- Iron core of a limited-angle motor on a 4 mm shaft. It carries the winding and the magnets' flux.
- Datum: middle of the motor's length.
- It turns inside pole shoes bored 14.6 mm. On the shaft it lies between a collar at +11 mm and a bearing at -11 mm, whose inner ring is 5.6 mm across.
- Winding: 130 turns of 0.224 mm copper wire, as one coil with two opposite sides, its end turns 2.5 mm long.
- The shaft has 1.2 mm cross holes at ±9.3 mm. One takes a 5 mm spring pin, the other both wire ends. The coil must lie 43.5° from these holes, and to the opposite hand on the second shaft.
- Torque: 0.02 N m from the motor; about 0.3 N m when the shaft hits its end stop.
- 50 a year.

Flux wants soft iron and the shape is round, so the core is turned from low-carbon free-cutting steel. At 14 mm diameter it leaves a 0.3 mm air gap in the shoes.

The body is 16 mm long. A 5.4 mm hub at each end brings it to 22 mm, so it fills the space between collar and bearing. The hubs give the end turns their room, touch the bearing only on its inner ring, and carry the cross holes.

Two slots, 4 mm wide and cut to 3.2 mm from the axis, take the coil sides. They are milled after turning, and the cross holes are drilled in a jig that locates in them, which fixes the 43.5°. Both ends are alike, so turning the core end for end gives the other hand.

The 4.03 mm bore leaves a film for adhesive. In the stop blow the pin alone would carry 0.3 / 0.004 = 75 N at each side of the shaft.

The model, in build123d:

```python
"""Armature core. The slots, lined with epoxy, lie along its x. Both ends are alike: it goes on one shaft end for end, which mirrors the slots' angle."""

from build123d import *

LEAD_IN = 0.3
SIDES = (-1, 1)  # the core's two ends
TRAVEL = 87
CORE_D = 14
CORE_L = 16
CORE_HUB_D = 5.4
CORE_BORE = 4.03
SLOT_W = 4
SLOT_ROOT = 3.2
YOKE_L = 22
CORE_CLOCK = 90 - TRAVEL / 2  # turns the cross holes from y to 43.5 degrees from the slots, which face the shoes at mid travel
CROSS_HOLE_D = 1.2
CROSS_HOLE_OFFSET = 9.3
DOWN = (180, 0, 0)
FAR = (-90, 0, 0)
UNDER = (Align.CENTER, Align.CENTER, Align.MAX)


def drill(places, d, depth=None, lead_in=0):
    with Locations(*places):
        if depth:
            Cylinder(d / 2, depth, align=UNDER, mode=Mode.SUBTRACT)
        else:
            Hole(d / 2)
        if lead_in:
            Cone(d / 2, d / 2 + lead_in, lead_in, align=UNDER, mode=Mode.SUBTRACT)


with BuildPart() as core:
    Cylinder(CORE_D / 2, CORE_L)
    Cylinder(CORE_HUB_D / 2, YOKE_L)
    drill([Location((0, 0, YOKE_L / 2)), Location((0, 0, -YOKE_L / 2), DOWN)], CORE_BORE, lead_in=LEAD_IN)
    with PolarLocations(SLOT_ROOT + CORE_D / 2, 2):
        Box(CORE_D, SLOT_W, CORE_L, mode=Mode.SUBTRACT)
    drill([Rot(Z=-CORE_CLOCK) * Location((0, 0, side * CROSS_HOLE_OFFSET), FAR) for side in SIDES], CROSS_HOLE_D)

result = core.part
```
